- Stands on a flail mower's hood and holds the upper end of the stay that keeps the head from nosing down.
- Datum: the rotor's axis; x rearward, z up, square to the hood.
- Stay: an eye 21 mm wide on an M16 bolt at (140, 343), on the centreline. The rod leaves rearward.
- Two steel spacers, 25 mm round, 36 mm long and bored 16.5 mm, are welded inside the cheeks at the bolt holes. They centre the eye and carry the bolt close beside it.
- Hood, outer face: from (95, 132) over a knee at (109, 130) down to (187, 64). Below it stand two ribs, 48.5 mm each side of the middle, and the load should go into them.
- A 20 mm bar crosses behind at (191, 244); keep 20 mm clear of it.
- Pull: 1.1 kN steady, 9.2 kN when the head strikes a stump, almost straight rearward.
- Rain and wet grass. 150 a year.

A pull 212 mm above the hood makes this a short cantilever: 9.2 kN gives 1,950 N m at its foot. I fold a channel from one blank of 3 mm S235. Two cheeks, 94 mm apart inside, stand exactly over the ribs. A front web joins them, and a roof closes the top. The rear stays open, because the rod leaves there.

At the foot the cheeks are 80 mm deep. With the web the section has about 10,200 mm³ at its rear edge, so the blow gives 191 MPa and the steady pull 23. The cheeks alone would reach about 305 MPa in the blow and yield, so the web is needed.

The rear edge is cut back below the bolt and passes the crossing bar with about 26 mm to spare. The foot follows the hood's knee for welding. Both bolt holes are 16.3 mm.

The model, in CadQuery:

```python
"""Tower."""

import math
import cadquery as cq

SKIN = 2  # thickness of the hood's sheet
SEAM = 0.6  # gap between two flanges of one blank; the weld that closes it is not drawn
HOOD = ((-213, 73), (-222, 107), (-30, 146), (108, 128), (187, 61), (201, 22))  # section of the hood's inner face, as (x, z)
TOWER_T, TOWER_IN, TOWER_PIN = 3, 94, (140, 343)
TOWER_FOOT_U, TOWER_BROW, TOWER_PEAK, TOWER_BACK, TOWER_HEEL_U = 95, (54, 311), (150, 382), ((166, 345), (140, 300), (160, 220)), 187
Y = cq.Vector(0, 1, 0)


def inset(points, by):
    """A counter-clockwise polygon with each edge moved inward; by is one distance or one for each edge."""
    points = [cq.Vector(*p, 0) for p in points]
    by = by if isinstance(by, list) else [by] * len(points)
    ways = [(b - a).normalized() for a, b in zip(points, points[1:] + points[:1])]
    corners = []
    for k, point in enumerate(points):
        u, v = ways[k - 1], ways[k]
        corners.append(point + (v * by[k - 1] - u * by[k]) * (1 / u.cross(v).z))
    return [(p.x, p.y) for p in corners]


def on_hood(u):
    """The height of the hood's outer face, in the head's frame."""
    outer = inset(HOOD[::-1], -SKIN)[::-1]
    return next(a[1] + (b[1] - a[1]) * (u - a[0]) / (b[0] - a[0]) for a, b in zip(outer[1:], outer[2:]) if a[0] <= u <= b[0])


def xz(point, y=0):
    return cq.Vector(point[0], y, point[1])


y, knee = TOWER_IN / 2, inset(HOOD[::-1], -SKIN)[2]
foot = (TOWER_FOOT_U, on_hood(TOWER_FOOT_U) + 1.2)
cheek = [foot, TOWER_BROW, TOWER_PEAK, *TOWER_BACK, (TOWER_HEEL_U, on_hood(TOWER_HEEL_U)), knee]

r = TOWER_T  # inner radius of the bends
rise, slope = xz(TOWER_BROW) - xz(foot), xz(TOWER_PEAK) - xz(TOWER_BROW)
up, over = rise.normalized(), slope.normalized()
angle = up.getAngle(over)
trim = r * math.tan(angle / 2)
top = rise.Length - trim
flat = y - r
relief = 1.5 * TOWER_T  # a relief where two bends meet

# front panel, from the foot to the brow
front = (
    cq.Workplane(cq.Plane(origin=xz(foot), xDir=(0, -1, 0), normal=up.cross(Y)))
    .polyline([
        (-flat, 0), (flat, 0), (flat, top - relief),
        (flat - relief, top), (relief - flat, top), (-flat, top - relief),
    ])
    .close()
    .extrude(TOWER_T)
)

# bend at the brow
brow_bend = (
    cq.Workplane(cq.Plane(origin=xz(foot) + up * top, xDir=Y, normal=up))
    .center(0, 0)
    .moveTo(0, TOWER_T / 2)
    .rect(2 * (flat - relief), TOWER_T)
    .revolve(math.degrees(angle), (0, -r), (1, -r))
)

# upper panel, from the brow to the peak
upper = (
    cq.Workplane(cq.Plane(origin=xz(TOWER_BROW), xDir=(0, -1, 0), normal=over.cross(Y)))
    .moveTo(0, (trim + slope.Length) / 2)
    .rect(2 * (y - SEAM / 2), slope.Length - trim)
    .extrude(TOWER_T)
)

# one cheek with its pin hole, and the bend that joins it to the front panel
side = (
    cq.Workplane("XZ", origin=(0, y, 0))
    .polyline(inset(cheek[::-1], [0] * 5 + [SEAM / 2, r, 0]))
    .close()
    .moveTo(*TOWER_PIN)
    .circle(16.3 / 2)
    .extrude(-TOWER_T)
)
c = math.sqrt(0.5)
side_bend = (
    cq.Workplane(cq.Plane(origin=xz(foot), xDir=Y, normal=up))
    .moveTo(flat, 0)
    .threePointArc((flat + r * c, r * c - r), (y, -r))
    .lineTo(y + TOWER_T, -r)
    .threePointArc((flat + (r + TOWER_T) * c, (r + TOWER_T) * c - r), (flat, TOWER_T))
    .close()
    .extrude(top - relief)
)
side = side.union(side_bend)

tower = front.union(brow_bend).union(upper).union(side).union(side.mirror("XZ"))

result = tower
```
